At a robot's elbow one fixed shaft carries first the forearm and then, outside the upper arm's fork, a levelling plate. We need the part that sits on the shaft between their bearings.

Distances run outward from the forearm's middle. The forearm's last bearing cone has its back at 45.75. A seal for a 75 shaft has its lip at 55. The fork's cheek lies from 61 to 95, bore 75. A seal for a 50 shaft has its lip at 100, and the levelling plate's first cone begins at 108. The shaft is 60 across up to 85 and 40 beyond.

A nut at the shaft's end clamps both sets of bearings through this part. It also passes up to 25 kN from shaft to cheek. The levelling plate is slid on after it. 150 a year.

A single stepped sleeve covers the whole way from cone to cone, 62.25 long, so the nut's force has no extra joint to pass.

Outside it is 74.97 up to 95, for the first seal and the cheek, then 49.97 for the second seal. Inside, a seat of 60.02 fits the shaft. It runs on to 87, 2 past the shaft's own step, so the sleeve always bears on the cone and never on that step. The rest of the bore is 40.5, free of the thinner shaft.

On the cheek 25,000 / (34 x 75) = 10 MPa, which is little. The wall of the small end is 4.7, and about 2.4 at its face, where cone and chamfer thin it.

Each end has a 20° cone: one slips under the large lip as the sleeve goes in, the other takes the levelling plate's seal. It is turned from 42CrMo4 bar and ground in its seat and on both seal lands.

CAD program (FreeCAD, mm):

```python
"""Elbow sleeve."""

import math

import FreeCAD as App
import Part
from FreeCAD import Vector

SEAT_FIT = 0.02
FIT = 0.03
SEAL_LEAD_ANGLE, SEAL_LEADS = 20, {50: 3.6, 75: 4.3, 90: 4.7}  # DIN 3760: the cone on a seal's land, and what it takes off the diameter
BIG_TAPER = dict(bore=60, d=110, width=23.75, cone=22, cup=19, land=75, seal=10)  # 30212
SMALL_TAPER = dict(bore=40, d=68, width=19, cone=19, cup=14.5, land=50, seal=8)  # 32008
FORK_OUT = 95
ELBOW_CONE = 45.75
LEVEL_CONES = (108, 158)


def seal_lead(d):
    """How far the cone on a seal's land goes in, and along."""
    inward = SEAL_LEADS[round(d)] / 2
    return inward, inward / math.tan(math.radians(SEAL_LEAD_ANGLE))


def steps_outline(steps, edge, bore=False, leads=()):
    """The points (r, z) along a row of steps, upward, with a chamfer or a seal's cone on each edge that stands out."""
    way, points = -1 if bore else 1, []
    for k, (d, low, high) in enumerate(steps):
        r = d / 2
        for z, onward, j in ((low, 1, k - 1), (high, -1, k + 1)):
            if (way * (r - steps[j][0] / 2) if 0 <= j < len(steps) else math.inf) > edge:
                inward, along = seal_lead(d) if z in leads else (edge, edge)
                points += [(r - way * inward, z), (r, z + onward * along)][::onward]
            else:
                points.append((r, z))
    return points


def lathe_section(outside, inside, edge=0.5, leads=()):
    inner = steps_outline(inside, edge, bore=True)
    points = [Vector(r, 0, z) for r, z in steps_outline(outside, edge, leads=leads) + inner[::-1]]
    return Part.Face(Part.makePolygon(points + points[:1]))


ELBOW_SLEEVE = lathe_section(
    [(BIG_TAPER["land"] - FIT, ELBOW_CONE, FORK_OUT), (SMALL_TAPER["land"] - FIT, FORK_OUT, LEVEL_CONES[0])],
    [(BIG_TAPER["bore"] + SEAT_FIT, ELBOW_CONE, FORK_OUT - 8), (SMALL_TAPER["bore"] + 0.5, FORK_OUT - 8, LEVEL_CONES[0])],
    leads=[ELBOW_CONE, LEVEL_CONES[0]],
)

sleeve = ELBOW_SLEEVE.revolve(Vector(0, 0, 0), Vector(0, 0, 1), 360)

result = sleeve
Part.show(result)
```
